Small part, but the handle depends on it. An M8 bolt runs crosswise through a handle leg, a steel tube 25.4 mm in diameter with a 2.5 mm wall and 13 mm cross holes. Tightened to 14 Nm, the bolt must not crush that tube.

Datum: the leg's axis. On one side the bolt clamps against a 24 mm washer whose face is 17 mm from the axis. On the other there's a 16 mm washer under the bolt head, at a distance you can choose. Your part carries the clamping force between the two washers and becomes one with the leg before the whole handle is hot-dip galvanised, so molten zinc has to run past it inside the tube. Indoor use. Each handle has four, so that's 4,000 a year.

At 14 Nm an M8 bolt pulls with roughly 14 / (0.2 x 0.008) = 8.8 kN. A length of steel tube right through the leg carries this from washer to washer, so the leg's wall doesn't have to.

The sleeve is 12.7 mm outside with a 1.9 mm wall. Its section of 64 mm² sees about 136 MPa. The 8.9 mm bore still passes the bolt after galvanising, and the outside fits the leg's 13 mm holes.

One washer face is 17 mm from the axis. I make the other side equal, so the sleeve is 34 mm long and can't go in the wrong way round. It stands 4.3 mm proud of the leg on both sides, which keeps the weld beads off the clamping faces.

Inside the leg's 20.4 mm bore, nearly 4 mm stays open on each side for the zinc. It is sawn to length, tumbled to take off the burrs, and welded in.

CAD program (CadQuery, mm):

```python
"""Bolt sleeve."""

import cadquery as cq

SLEEVE_D = 12.7
SLEEVE_WALL = 1.9
SLEEVE_LENGTH = 34

result = (
    cq.Workplane("XY")
    .circle(SLEEVE_D / 2)
    .circle(SLEEVE_D / 2 - SLEEVE_WALL)
    .extrude(SLEEVE_LENGTH / 2, both=True)
)
```
